A spring cylinder balances a robot's arm. Its front end must carry three nested springs and the guide of the pull rod. Distances run forward from the front face of the cylinder's collar ring.

- Ring: Ø400, eight M10 threads, 15 deep, on Ø376. The barrel, Ø350, stands 8 mm out of it.
- Springs, outside diameters 332, 280 and 234, press forward on seats at 53, 59 and 65. Together they push with 3 to 10 kN, and must stay centred.
- Rod guide: body Ø55.95, running on to the front; its Ø105 flange bears from inside at 65, held by four M8 × 35 screws on Ø84, with 12 mm of flange under their heads.
- A moving lever comes to within 107 of the ring.
- Visible, painted, indoors. The assembly is closed in a press.
- 12 a year.

Spring seats, guide bore and barrel must share one axis, so the head is turned from a single bar of 6061. It is Ø400, flush with the ring, and 90 long, which leaves 17 mm to the lever. The front edge is rounded to 8.

Three stepped recesses, Ø334, 282 and 236, each hold a spring by its outside with 1 mm of play a side. They are 6 mm deep and lie 6 mm apart, as the seats demand. The innermost is also the seat for the guide's flange. Behind it the floor is 25 mm thick, so the M8 screws get 23 mm of thread, nearly three diameters, in the soft metal.

A Ø351 bore takes the end of the barrel and centres the head on it. Eight M10 screws share the 10 kN, 1.3 kN each. Their heads are sunk 23 mm, so that M10 × 80 screws reach 13 mm into the ring.

These screws alone hold the head against the springs, which push with 3 kN even at their longest: undone outside a press, they let the head fly off. Nothing in the head's shape warns of this. So its front carries a warning label of polyester film, 100 × 50, that says so and forbids undoing the eight screws outside a press. It is stuck on after painting, with its middle 115 from the axis, on the side where the lever leaves it in view. There it lies flat, between the guide's threads and the sunk M10 heads.

CAD program (FreeCAD, mm):

```python
"""Balancer head. z = 0 is its front face and z runs to the rear: the ring's front face, from which the brief measures forward, is at z = 90."""

import math
import FreeCAD as App
import Part
from FreeCAD import Vector


def polar(radius, angle, about=(0, 0)):
    return about[0] + radius * math.cos(math.radians(angle)), about[1] + radius * math.sin(math.radians(angle))


BARREL_D = 350
COLLAR_FRONT, COLLAR_REAR, COLLAR_D, COLLAR_RING_T = -246, -131, 400, 25  # the head's front face and the ring's rear face, on one scale along the barrel; the ring's diameter and thickness
GUIDE_D = 56
HEAD_FLOOR = 25
SPRING_STEP = 6
SPRINGS = {"Outer spring": 332, "Middle spring": 280, "Inner spring": 234}  # outside diameters; each stands a step nearer to the head than the one round it
SPRING_SEAT = COLLAR_FRONT + HEAD_FLOOR + 2 * SPRING_STEP
SCREW_CLEARANCE_D, SCREW_COUNTERBORE_D, SCREW_COUNTERBORE = 11, 18, 23  # M10
GUIDE_THREAD_D = 8
EDGE = 1
FRONT_ROUND = 8


def circle_of(count, diameter, z=0):
    """Points on a bolt circle; they straddle the x axis."""
    return [Vector(*polar(diameter / 2, 180 / count + 360 * k / count), z) for k in range(count)]


COLLAR_CIRCLE = 376  # these eight screws hold the loaded springs: a warning label, 100 x 50, is stuck on the painted front, with its middle 115 from the axis
GUIDE_CIRCLE = 84
HEAD_L = COLLAR_REAR - COLLAR_RING_T - COLLAR_FRONT
HEAD_STEPS = [((outer + 2) / 2, SPRING_SEAT - COLLAR_FRONT + (1 - k) * SPRING_STEP) for k, outer in enumerate(SPRINGS.values())]  # they centre each spring by its outside

# Half section, from the rounded front corner round to the front face
collar_r, barrel_r, guide_r = COLLAR_D / 2, (BARREL_D + 1) / 2, GUIDE_D / 2
corners = [
    (collar_r, FRONT_ROUND),
    (collar_r, HEAD_L - EDGE), (collar_r - EDGE, HEAD_L),
    (barrel_r + EDGE, HEAD_L), (barrel_r, HEAD_L - EDGE),
    (barrel_r, HEAD_STEPS[0][1]),
]
for r, top in HEAD_STEPS:
    corners += [(r + EDGE, top), (r, top - EDGE), (r, top - SPRING_STEP)]
corners += [
    (guide_r + EDGE, HEAD_FLOOR), (guide_r, HEAD_FLOOR - EDGE),
    (guide_r, EDGE), (guide_r + EDGE, 0),
    (collar_r - FRONT_ROUND, 0),
]
points = [Vector(x, 0, z) for x, z in corners]
middle = polar(FRONT_ROUND, -45, (collar_r - FRONT_ROUND, FRONT_ROUND))
front_round = Part.Arc(points[-1], Vector(middle[0], 0, middle[1]), points[0]).toShape()
profile = Part.Face(Part.Wire(Part.makePolygon(points).Edges + [front_round]))
head = profile.revolve(Vector(0, 0, 0), Vector(0, 0, 1), 360)

# Threads are plain, at their major diameter
holes = []
for spot in circle_of(8, COLLAR_CIRCLE, -1):
    holes.append(Part.makeCylinder(SCREW_CLEARANCE_D / 2, HEAD_L + 2, spot))
    holes.append(Part.makeCylinder(SCREW_COUNTERBORE_D / 2, SCREW_COUNTERBORE + 1, spot))
for spot in circle_of(4, GUIDE_CIRCLE, -1):
    holes.append(Part.makeCylinder(GUIDE_THREAD_D / 2, HEAD_FLOOR + 2, spot))

result = head.cut(holes).removeSplitter()
Part.show(result)
```
